- Housing of a small igniter that plugs into a drone's nose and fires a spark effect hung below.
- Datum: midway between two pegs on the nose; x across, z up, depths forward from the nose's face at z 2.9. The face leans by about 2.5°, from depth 0.1 at z 4 to -0.1 at the pegs, and ends at z -4.
- Pegs: 4 mm, at x ±9.6, ending at depth 4.7, with screw holes in their ends.
- The igniter's USB-C plug, 8.3 x 2.4, passes back into the nose at z -0.7.
- Circuit board: 24 wide, z 2.4 to -13.1, 1 thick, rear face at depth 4.9, with holes over the pegs.
- On its front a firing socket, 6 wide and 3.4 thick, opens downward at z -15.5. The lead's plug, 5.8 x 3.2, enters from below.
- A separate lid closes the front, its plate at depths 8.1 to 9.3; a hood on it closes the case in front of the lead's plug. Two screws run through lid and board into the pegs.
- It carries 1.5 A for the match, in rain to IPX3. The effect's weight hangs elsewhere.
- 10,000 a year.

A firing circuit calls for a flame-retardant housing, so this is a cup moulded in PC-ABS V0, with 1.4 mm side walls and a back that grows from 1.1 mm at the top to 1.5 mm below the nose. Its outline is a shield, 27.4 mm wide and 21.2 mm high, that narrows downward to the firing socket.

Two hollow bosses inside do three jobs. They slip over the pegs and place the case, they carry the board at depth 4.9, and they pass the screws' clamping force to the nose. The pegs end 0.2 mm short of the board, so that the screws clamp board and case to the nose and not the board to the pegs. For this the back leans 2.5° with the nose, from its top edge down to the nose's end. An upright back would bear on its top edge alone and stand 0.23 mm off the nose at the pegs. The screws would tip the case until the board met the pegs, and strain the USB plug. The lean thickens the back by 0.18 mm at the pegs, so the screws have only 0.05 mm to close there, and about 0.15 mm stays between pegs and board.

A slot through the back passes the USB plug with about 0.3 mm to spare on each side. The opening for the lead runs out through the front edge of the tip, so the core forms it without a slide. The upper corner beside each boss is filled to the boss's height: left open, it would need a sliver of core steel 0.4 mm thick and 3.7 mm tall, which would soon break. The filled corners are about 3 mm thick and may show a faint sink mark outside. The rim stands 1.4 mm in front of the lid's plate and shelters its joint.

The model, in CadQuery:

```python
"""Plug case. The origin lies 23.9 above the brief's datum and 35.3 behind it; forward is -y."""

import math
import cadquery as cq

DRAFT = 1
BOSS = 4
POWER_Z = -23
PORT_Z = POWER_Z - 1.63
PORT_W = 8.94
PORT_H = 3.26
PEG_X = 9.6
PEG_Z = -23.9
PLUG_OUTLINE = [(13.7, -19.8), (13.7, -32.5), (4.3, -41)]
PLUG_BACK = -35.4
PLUG_FRONT = -46
PLUG_WALL = 1.4
IGNITER_Y = -40.2
IGNITER_T = 1
LID_Y = -43.4
FIRING_SIZE = (6, 3.4, 5.4)
LID_GATE_W, LID_GATE_ROOM = 2.6, 0.4  # the case's roof clears the gate's mark on the lid's edge
PRY_Z = -23.6
NOSE_LEAN, NOSE_END = 2.5, -28  # the face that the case bears on


def lean(height, angle=DRAFT):
    return abs(height) * math.tan(math.radians(angle))


def across(y):
    """The plane at y, drawn in x and z; its normal points to the front."""
    return cq.Workplane("XZ", origin=(0, y, 0))


def rearward(y):
    """The plane at y, drawn in -x and z; its normal points to the back."""
    return cq.Workplane(cq.Plane(origin=(0, y, 0), xDir=(-1, 0, 0), normal=(0, 1, 0)))


PEGS = [(-PEG_X, PEG_Z), (PEG_X, PEG_Z)]


def peg_cones(y0, y1, radius, angle):
    """A drafted round at each peg, from y0 forward to y1."""
    height = y0 - y1
    cone = cq.Solid.makeCone(radius, radius - lean(height, angle), height)
    return across(y0).pushPoints(PEGS).eachpoint(lambda place: cone.moved(place), True)


def port_window(y0, y1):
    return across(y0).center(0, PORT_Z).slot2D(PORT_W, PORT_H - 0.3).extrude(y0 - y1)


def shield(inset=0):
    radius = max(1.6 - inset, 0.3)
    return (
        rearward(PLUG_FRONT)
        .polyline([(-x, z) for x, z in PLUG_OUTLINE] + PLUG_OUTLINE[::-1])
        .close()
        .offset2D(-inset - radius)
        .offset2D(radius)  # rounds the corners
    )


def boot_slot(past=1):
    """The slot for the lead's plug in the case's tip, open to the front."""
    half, back = FIRING_SIZE[0] / 2 + 0.1, IGNITER_Y - IGNITER_T + 0.1
    mouth = half + lean(back - PLUG_FRONT + 1, 3)
    return (
        cq.Workplane("XY", origin=(0, 0, PLUG_OUTLINE[-1][1] - past))
        .polyline([(half, back), (-half, back), (-mouth, PLUG_FRONT - 1), (mouth, PLUG_FRONT - 1)])
        .close()
        .extrude(past + PLUG_WALL + 0.5)
    )


def pry_notches():
    return cq.Workplane("XY", origin=(0, PLUG_FRONT, PRY_Z)).box(2 * PLUG_OUTLINE[0][0] + 2, 2, 1.2)


depth = PLUG_BACK - PLUG_FRONT
top = PLUG_OUTLINE[0][1]
back = PLUG_BACK + lean(top - NOSE_END, NOSE_LEAN)  # below the nose

# the back leans with the nose, down to the nose's end
nose = (
    cq.Workplane("YZ")
    .polyline([(PLUG_BACK, top), (2 * back - PLUG_BACK, 2 * NOSE_END - top), (2 * back - PLUG_BACK, top)])
    .close()
    .extrude(20, both=True)
)
# fills the corner beside the boss, too narrow for the core
corners = (
    across(PLUG_BACK)
    .pushPoints([(x + math.copysign(1.65, x), z + 1.65) for x, z in PEGS])
    .rect(3.3, 3.3)
    .extrude(PLUG_BACK - IGNITER_Y)
)
lid_gate = (
    rearward(PLUG_FRONT)
    .center(0, PLUG_OUTLINE[0][1] - PLUG_WALL)
    .rect(LID_GATE_W, 2 * LID_GATE_ROOM)
    .extrude(LID_Y - PLUG_FRONT, taper=DRAFT / 2)
)

case = (
    shield()
    .extrude(back - PLUG_FRONT, taper=DRAFT / 2)
    .cut(nose)
    .cut(shield(PLUG_WALL).extrude(depth - 1.1, taper=DRAFT / 2))
    .union(peg_cones(PLUG_BACK, IGNITER_Y, 3.3, DRAFT / 2))
    .union(corners)
    .cut(peg_cones(back, IGNITER_Y, BOSS / 2 + 0.1, DRAFT))
    .cut(port_window(back, IGNITER_Y))
    .cut(boot_slot())
    .cut(pry_notches())
    .cut(lid_gate)
)

result = case
```
